The wrist of a robot arm turns on the forearm and carries the tilting hand on one side. Datum: wrist centre, x toward the tool, y the tilt axis.

- Forearm reducer: face x = −237, 158 mm register, ten M10 on 140 at ±15°, ±45°, ±75°, ±105° and ±135° from y, a 10 mm pin on that circle at −y.
- Tilt reducer: flange on y = −117, 170 mm body reaching to y = −68, eleven M8 on 188, every 30° from x with none at −x.
- Gear cover on that same face: six M6 at radius 115 (±45°, ±108° from x) and 134 (±150°), 6 mm pins at x = −72, z = ±96.
- Mitre gears, 63 mm across, meet at x = −110. Bearings: two 68 × 15 between x = −164 and −205; two 42 × 7 from y = −56 and −110 outward. A 68 mm cap ends at y = 47.
- The hand swings ±125°: radius 63 about y, growing to a 190 mm ring beyond x = 126.

It carries 1,620 N at x = 215, with peaks of 2,750 N m about x and 2,500 about y. It holds grease. Light weight counts. 1,500 a year.

Two crossing gear shafts and a large reducer seat must sit in one light, grease-tight body. That calls for a sand casting over a single core, in aluminium A356 heat-treated to T6, and machined from three sides.

The neck is about 116 mm across round its 68 mm bore. The 2,750 N m peak twists it with 2,750,000 / 270,000 mm³ = 10 MPa, so strength does not set its size. The bearings set the bore, and the neck fills the room inside the screw heads, which stiffens the flange. It ends in a 170 mm flange, 13 mm thick, with the screw heads behind it, so the wrist comes off from outside.

Toward y = −117 the neck swells into a ring that takes both the tilt reducer and the cover on one machined face. Drum and neck are scooped to the shape that the hand sweeps. The scoop starts at a radius of 66 mm about the tilt axis and widens round the 190 mm ring, and that leaves the hand at least 3 mm all the way round its swing. A circlip groove in the neck takes the mitre gears' thrust.

CAD program (FreeCAD, mm):

```python
"""Wrist housing. J4 turns it on the forearm, about x; J5 tilts the hand, about y; J3 is the arm's elbow."""

import math
import FreeCAD as App
import Part
from FreeCAD import Vector

FOREARM_LENGTH = 1280  # J3 to the wrist centre, along J4
DRAFT = 2
STOCK = 4  # left on a casting's machined faces
LEAD_IN = 0.8  # chamfer at bores, spigots and shaft ends
PRESS = 0.02  # interference of a bearing's outer ring, and of a locating pin
CORD, GROOVE_WIDTH, GROOVE_DEPTH = 2, 3, 1.5  # every O-ring is squeezed by a quarter
CIRCLIPS = {68: (2.5, 6.1, 7.8, 1.5), 90: (3, 7.6, 8.6, 1.75)}  # DIN 472 by bore: thickness, width, height of the lugs, depth of the groove
PITCHES = {3: 0.5, 4: 0.7, 5: 0.8, 6: 1, 8: 1.25, 10: 1.5, 12: 1.75, 16: 2, 20: 2.5, 24: 3}  # ISO 261, coarse
CLEARANCE = {3: 3.4, 4: 4.5, 5: 5.5, 6: 6.6, 8: 9, 10: 11, 12: 13.5, 16: 17.5, 20: 22}  # ISO 273, medium
RIGHT = Vector(0, -1, 0)
LEFT = Vector(0, 1, 0)
FORE = Vector(1, 0, 0)
AFT = Vector(-1, 0, 0)


def facing(way, x=0, y=0, z=0):
    """The plane through (x, y, z) that looks along way."""
    x_dir = LEFT if way.x else FORE
    return App.Placement(Vector(x, y, z), App.Rotation(x_dir, way.cross(x_dir), way, "ZXY"))


def offset(plane, distance):
    """The plane moved along its normal."""
    return plane * App.Placement(Vector(0, 0, distance), App.Rotation())


def polar(radius, angle):
    return radius * math.cos(math.radians(angle)), radius * math.sin(math.radians(angle))


def bolt_circle(count, d, start=0, without=()):
    return tuple(polar(d / 2, start + 360 * k / count) for k in range(count) if k not in without)


def outline(corners):
    """A closed wire through corners (x, y) or (x, y, radius)."""
    points = [Vector(corner[0], corner[1], 0) for corner in corners]
    bends = []
    for i, corner in enumerate(corners):
        p = points[i]
        if len(corner) > 2 and corner[2]:
            radius = corner[2]
            back = (points[i - 1] - p).normalize()
            ahead = (points[(i + 1) % len(points)] - p).normalize()
            half = back.getAngle(ahead) / 2
            run = radius / math.tan(half)
            middle = p + (back + ahead).normalize() * (radius / math.sin(half) - radius)
            bends.append((p + back * run, middle, p + ahead * run))
        else:
            bends.append((p,))
    edges = []
    for bend, following in zip(bends, bends[1:] + bends[:1]):
        if len(bend) == 3:
            edges.append(Part.Arc(*bend).toShape())
        edges.append(Part.LineSegment(bend[-1], following[0]).toShape())
    return Part.Wire(edges)


def inset(corners, distance):
    """Counterclockwise corners, moved inwards with their sides."""
    moved = []
    for last, corner, following in zip(corners[-1:] + corners[:-1], corners, corners[1:] + corners[:1]):
        u = Vector(corner[0] - last[0], corner[1] - last[1], 0).normalize()
        v = Vector(following[0] - corner[0], following[1] - corner[1], 0).normalize()
        k = distance / (1 + u.dot(v))
        radius = corner[2] if len(corner) > 2 else 0
        if radius:
            radius += -distance if u.cross(v).z > 0 else distance
        moved.append((corner[0] - k * (u.y + v.y), corner[1] + k * (u.x + v.x), radius))
    return moved


def turned(profile, plane=App.Placement()):
    """The profile (r, z) or (r, z, radius), revolved about the plane's normal."""
    face = Part.Face(outline(profile)).rotated(Vector(0, 0, 0), Vector(1, 0, 0), 90)
    return face.revolve(Vector(0, 0, 0), Vector(0, 0, 1), 360).transformed(plane.toMatrix())


def ring(outer_d, inner_d, z0, z1):
    """The profile of a ring or disc."""
    outer, inner = outer_d / 2, inner_d / 2
    return [(inner, z0), (outer, z0), (outer, z1), (inner, z1)]


def pad(corners, reach, draft=DRAFT):
    """A block drafted both ways from the level parting."""
    narrowed = outline(inset(corners, reach * math.tan(math.radians(draft))))
    sections = [narrowed.translated(Vector(0, 0, -reach)), outline(corners), narrowed.translated(Vector(0, 0, reach))]
    return Part.makeLoft(sections, True, True)


def lying(profile, plane):
    """A revolved body whose axis lies in a level parting: both end faces lean away from it."""
    reach = max(point[0] for point in profile) + 5
    start, end = min(point[1] for point in profile) + 0.2, max(point[1] for point in profile) - 0.2
    lean = reach * math.tan(math.radians(1.1))
    sides = [(0, start), (reach, start + lean), (reach, end - lean), (0, end), (-reach, end - lean), (-reach, start + lean), (0, start)]
    leaning_ends = Part.Face(Part.makePolygon([Vector(-2 * reach, y, z) for y, z in sides])).extrude(Vector(4 * reach, 0, 0))
    return turned(profile).common(leaning_ends).transformed(plane.toMatrix())


def cubic_corner(start, corner, end, bulge):
    """Nearly a conic, for bodies whose fullness changes along them."""
    handle = (bulge - 0.5) / 0.375
    curve = Part.BezierCurve()
    curve.setPoles([start, start + (corner - start) * handle, end + (corner - end) * handle, end])
    return curve.toShape()


def cross_section(x, y0, y1, z0, z1, full_above, full_below, mid=0):
    """A rounded outline across x, widest at the parting mid; fullness 2 is an ellipse and 6 nearly square."""
    y, half, edges = (y0 + y1) / 2, (y1 - y0) / 2, []
    for z, power, way in ((z1, full_above, 1), (z0, full_below, -1)):
        crown = half - min(math.tan(math.radians(DRAFT)) * abs(z - mid), 0.6 * half)
        hull = [Vector(x, y + way * across, level) for across, level in ((half, mid), (crown, z), (0, z), (-crown, z), (-half, mid))]
        edges += [cubic_corner(*arc, 0.5 ** (1 / power)) for arc in (hull[:3], hull[2:])]
    return Part.Wire(edges)


def evened(rows, count):
    """Rows at even steps, on curves that pass through the given ones and never overshoot them."""
    steps = [math.hypot(b[0] - a[0], max(abs(v - u) for u, v in zip(a[1:], b[1:]))) for a, b in zip(rows, rows[1:])]
    rates = [[(v - u) / h for u, v in zip(a, b)] for a, b, h in zip(rows, rows[1:], steps)]
    inner = [[2 * p * q / (p + q) if p * q > 0 else 0 for p, q in zip(a, b)] for a, b in zip(rates, rates[1:])]
    slopes = [rates[0], *inner, rates[-1]]
    for i in range(count):
        along, k = i * sum(steps) / (count - 1), 0
        while k < len(steps) - 1 and along > steps[k]:
            along, k = along - steps[k], k + 1
        t, h = along / steps[k], steps[k]
        yield [(1 - t) ** 2 * ((1 + 2 * t) * a + t * h * p) + t * t * ((3 - 2 * t) * b + (t - 1) * h * q)
               for a, b, p, q in zip(rows[k], rows[k + 1], slopes[k], slopes[k + 1])]


def lofted(rows, count=24):
    """A smooth body along x through rows (x, y0, y1, z0, z1), each of which ends in its own fullness."""
    return Part.makeLoft([cross_section(*row) for row in evened(rows, count)], True, False, False, 8)


def faced(plane, d, rise=STOCK + 2):
    """A round flat face, d across, cut down through rise."""
    return turned(ring(d, 0, 0, rise), plane)


def back_faced(plane, d, hub_d, width=10):
    """The far side of a flange d across, faced by a disc cutter down to hub_d; this plane looks into the flange."""
    return turned(ring(d + 2, hub_d, -width, 0), plane)


def bore(plane, d, depth):
    """A seat with a lead-in at its mouth, opened out from a hole that is already there."""
    r = d / 2
    return turned([(0, -depth), (r, -depth), (r, -LEAD_IN), (r + LEAD_IN, 0), (0, 0)], plane)


def ring_groove(plane, bore_d, width=GROOVE_WIDTH, sink=GROOVE_DEPTH):
    """A groove in a bore, for an O-ring or a circlip; the plane is its deeper wall."""
    return turned(ring(bore_d + 2 * sink, 0, 0, width), plane)


def face_groove(plane, d):
    """A groove in a joint face, for an O-ring of bore d."""
    return turned(ring(d + CORD + GROOVE_WIDTH, d + CORD - GROOVE_WIDTH, -GROOVE_DEPTH, 0), plane)


def drilled(plane, spots, d, depth, drill_d=0, drill_depth=0):
    """Drilled, tapped or reamed holes."""
    r, drill = d / 2, (drill_d or d) / 2
    drill_depth = drill_depth or depth
    tip = drill * math.tan(math.radians(20))
    profile = [(0, -drill_depth - tip), (drill, -drill_depth), (drill, -depth), (r, -depth), (r, 0), (0, 0)]
    hole = turned(list(dict.fromkeys(profile)))
    return [hole.transformed((plane * App.Placement(Vector(x, y, 0), App.Rotation())).toMatrix()) for x, y in spots]


def tapped(plane, spots, size, depth):
    pitch = PITCHES[size]
    return drilled(plane, spots, size, depth, size - pitch, depth + 3 * pitch)


def reamed(plane, spots, d, depth):
    return drilled(plane, spots, d, depth, d - 0.25, depth + 2)


def for_screws(plane, spots, size, depth):
    """Clearance holes under heads that bear on the plane."""
    return drilled(plane, spots, CLEARANCE[size], depth)


def circlip_groove(plane, bore_d):
    thickness, *_, sink = CIRCLIPS[bore_d]
    return ring_groove(plane, bore_d, thickness + 0.15, sink)


J4_SPIGOT = 30  # how far the body stands out on the input side
J4_HEIGHT = 43  # to the output face
J4_OUTPUT_D = 158
J4_OUTPUT_BOLTS, J4_OUTPUT_SCREW = bolt_circle(12, 140, 15, (5, 6)), 10
J4_DOWEL_ANGLE, J4_DOWEL_D = 180, 10  # on the output's bolt circle
J5_BODY_D, J5_FLANGE, J5_HEIGHT = 170, 16, J4_SPIGOT + J4_HEIGHT
J5_CASE_BOLTS = bolt_circle(12, 188, without=(6,))
OUTPUT_PROUD = 8  # of the case
FOREARM_END = 1000
WRIST_ROOT = FOREARM_END + J4_HEIGHT - FOREARM_LENGTH
SIDE_MODULE, SIDE_PINION_TEETH, SIDE_WHEEL_TEETH = 2, 30, 80
CROSS_X = -SIDE_MODULE * (SIDE_PINION_TEETH + SIDE_WHEEL_TEETH) / 2  # the bevel gears' cross shafts
DRUM_X, DRUM_LENGTH, DRUM_D, DRUM_INNER = -20, 262, 238, -72  # at the joint it is drawn out round the reducer's flange, behind the round face
J5_SEAT = facing(RIGHT, 0, -117)  # the reducer and the cover both lie on this face
CROSS_CAP = facing(LEFT, CROSS_X, 47)
BEVEL_ROOM_D, BEVEL_CORE_D = 68, 70  # bored, and as cast round the mitre gears, 3.5 clear of their teeth
CAP_LENGTH = 12
CAP_SINK = 7
NECK_BEARINGS, NECK_BEARING_WIDTH = (54, 80), 15  # behind the apex of the mitre gears
CROSS_BEARINGS, CROSS_BEARING_WIDTH = (56, 110), 7  # beside it
NECK_CIRCLIP = circlip_groove(facing(AFT, CROSS_X - NECK_BEARINGS[1] - NECK_BEARING_WIDTH), BEVEL_ROOM_D)  # takes the thrust of the mitre gears
INNER_CROSS_SEAT, OUTER_CROSS_SEAT = facing(LEFT, CROSS_X, -CROSS_BEARINGS[0]), facing(RIGHT, CROSS_X, -CROSS_BEARINGS[1] - CROSS_BEARING_WIDTH)
WRIST_FACE = facing(AFT, WRIST_ROOT)
WRIST_SEAL = face_groove(WRIST_FACE, 90)
NECK_ROWS = [  # x, y from and to, z from and to, fullness above and below
    (-226, -58, 58, -58, 58, 2, 2), (-200, -58, 58, -58, 58, 2, 2), (-180, -61, 56, -58, 58, 2, 2), (-163, -78, 53, -59, 59, 2.3, 2.3),
    (-151, -103, 52, -60, 60, 2.4, 2.4), (-140, -124, 50, -61, 61, 2.4, 2.4), (-120, -142, 47, -62, 62, 2.4, 2.4), (-100, -142, 38, -59, 59, 2.4, 2.4),
    (-84, -134, 14, -46, 46, 2.4, 2.4)]
BEND_LIMIT = 125
HAND_ROOM = [(0, 66), (26, 66), (98, 123, 11), (98, 170), (0, 170)]  # drum and neck are scooped for the hand, from one end of J5 to the other
SADDLE = [(10, DRUM_INNER, 200), (-84, -58, 16), (-92, -30), (-160, -30)]  # from above: the drum's inner face rises into the neck
SADDLE_BACK = [(0, -180), (155, -180), (155, -106), (97, -29), (0, -29)]  # about J5: it tapers inside this cone
COVER_SCREW_PLACES = [(radius, way * angle) for radius, angle in ((115, 45), (115, 108), (134, 150)) for way in (1, -1)]  # about J5
COVER_SCREWS, COVER_LUG_D = tuple(polar(*place) for place in COVER_SCREW_PLACES), 16
COVER_DOWELS = ((-72, 96), (-72, -96))
WRIST_FLANGE_D, WRIST_FLANGE = 170, 13


def cap_seat(level, face_d):
    """The profile of a bearing cap's bore, the cap's outer face at this level; its shoulder lets a mitre gear pass."""
    r, shoulder, mouth = BEVEL_ROOM_D / 2, (BEVEL_ROOM_D - 3) / 2, level + CAP_SINK
    seal = level - (CAP_LENGTH + GROOVE_WIDTH) / 2
    thickness, *_, sink = CIRCLIPS[BEVEL_ROOM_D]
    return [(shoulder, level - CAP_LENGTH), (r, level - CAP_LENGTH),
            (r, seal), (r + GROOVE_DEPTH, seal), (r + GROOVE_DEPTH, seal + GROOVE_WIDTH), (r, seal + GROOVE_WIDTH),
            (r, level), (r + sink, level), (r + sink, level + thickness + 0.15), (r, level + thickness + 0.15),
            (r, mouth - LEAD_IN), (r + LEAD_IN, mouth), (face_d / 2, mouth), (face_d / 2, mouth + 10), (0, mouth + 10)]


WRIST_CUTS = [
    faced(facing(AFT, WRIST_ROOT - 4), WRIST_FLANGE_D + 10, 10),
    bore(facing(AFT, WRIST_ROOT - 4), J4_OUTPUT_D, 4),
    bore(WRIST_FACE, BEVEL_ROOM_D, CROSS_X - NECK_BEARINGS[0] - WRIST_ROOT),
    faced(facing(AFT, CROSS_X - NECK_BEARINGS[0] + 9), BEVEL_ROOM_D - 4, 9),  # lets the mitre gear pass
    NECK_CIRCLIP,
    WRIST_SEAL,
    back_faced(facing(AFT, WRIST_ROOT + WRIST_FLANGE), WRIST_FLANGE_D, 118, 8),
    faced(J5_SEAT, DRUM_LENGTH - 2 * DRUM_X + 6, 8),
    bore(J5_SEAT, J5_BODY_D, J5_HEIGHT - J5_FLANGE - OUTPUT_PROUD + 1),
    bore(OUTER_CROSS_SEAT, 42 - PRESS, CROSS_BEARING_WIDTH),
    faced(INNER_CROSS_SEAT, 51),
    bore(INNER_CROSS_SEAT, 42 - PRESS, CROSS_BEARING_WIDTH),
]
WRIST_HOLES = [
    *for_screws(WRIST_FACE, J4_OUTPUT_BOLTS, J4_OUTPUT_SCREW, WRIST_FLANGE + 1),
    *reamed(WRIST_FACE, (polar(math.hypot(*J4_OUTPUT_BOLTS[0]), -J4_DOWEL_ANGLE),), J4_DOWEL_D, WRIST_FLANGE + 1),
    *tapped(J5_SEAT, J5_CASE_BOLTS, 8, 17),
    *tapped(J5_SEAT, COVER_SCREWS, 6, 12),
    *reamed(J5_SEAT, COVER_DOWELS, 6, 8),
]


def drum_root():
    """The ring that carries the J5 reducer, with its saddle and a lug for each of the cover's two front screws."""
    face, lug, reach = offset(J5_SEAT, STOCK + 1), COVER_LUG_D / 2, DRUM_D / 2 + 5
    joint, (rear, inner) = face.Base.y + 0.2, SADDLE[-1]
    depth = Vector(0, 0, joint - inner - 2)
    ellipse = Part.Ellipse(Vector(DRUM_X, 0, 0), DRUM_LENGTH / 2, DRUM_D / 2)
    root = Part.Face(Part.Wire([ellipse.toShape()])).extrude(depth)
    lugs = []
    for x, z in COVER_SCREWS[:2]:
        top = z + math.copysign(lug, z)
        lugs.append(Part.Face(outline([(x - 30, z / 2), (x + lug + 2, z / 2), (x + lug, top, lug), (x - 30, top)])).extrude(depth))
    root = root.multiFuse(lugs).removeSplitter().transformed(face.toMatrix())
    root = root.common(pad([(rear, joint), (reach, joint), (reach, DRUM_INNER), *SADDLE], reach, draft=1.1))
    return root.common(turned(SADDLE_BACK, facing(LEFT)))


def wrist_housing_body():
    mouth = CROSS_CAP.Base.y + CAP_SINK + STOCK
    body = lofted(NECK_ROWS, count=24)
    body = body.cut(Part.makeBox(300, 100, 200, Vector(-300, J5_SEAT.Base.y + 4 - 100, -100)))
    body = body.fuse(drum_root()).removeSplitter()
    origin, j5 = Vector(0, 0, 0), Vector(0, 1, 0)
    room = Part.Face(outline([(along, -r, *corner) for r, along, *corner in HAND_ROOM]))
    body = body.cut(room.rotated(origin, j5, -BEND_LIMIT).revolve(origin, j5, 2 * BEND_LIMIT))
    body = body.cut([turned(HAND_ROOM, App.Placement(origin, App.Rotation(j5, way * BEND_LIMIT)) * facing(FORE)) for way in (1, -1)])
    flange = lying(ring(WRIST_FLANGE_D, 0, WRIST_ROOT - 9, WRIST_ROOT + WRIST_FLANGE + STOCK), facing(FORE))
    boss = lying([(0, -100), (38.5, -100), (38.5, -50), (42, -42), (42, mouth), (0, mouth)], facing(LEFT, CROSS_X))
    return body.fuse(flange).fuse(boss).removeSplitter()


def wrist_housing_cores():
    """The hollows for the J5 reducer, for the cross shaft with its cap's seat, and for the neck."""
    out, room, throat = J5_SEAT.Base.y - 55, BEVEL_CORE_D / 2, BEVEL_ROOM_D / 2 - STOCK
    seat, inner = J5_BODY_D / 2 - 3.5, INNER_CROSS_SEAT.Base.y + STOCK
    shoulder = (BEVEL_ROOM_D - 3) / 2
    return [
        lying(ring(2 * seat, 0, out, -56), facing(LEFT)),
        lying([(0, out + 4), (36, out + 4), (36, out + 34), (18, out + 36), (18, inner), (26, inner), (room, -37), (room, 26),
               (shoulder, 26 + room - shoulder), *cap_seat(CROSS_CAP.Base.y, 90)], facing(LEFT, CROSS_X)),
        lying([(0, WRIST_ROOT - 50), (throat, WRIST_ROOT - 50), (throat, CROSS_X - 49), (room - 0.2, CROSS_X - 43),
               (room - 0.2, CROSS_X - 5), (0, CROSS_X - 5)], facing(FORE)),
    ]


housing = wrist_housing_body()
for core in wrist_housing_cores():
    housing = housing.cut(core)
for cut in WRIST_CUTS:
    housing = housing.cut(cut)
housing = housing.cut(WRIST_HOLES)

result = housing
Part.show(result)
```
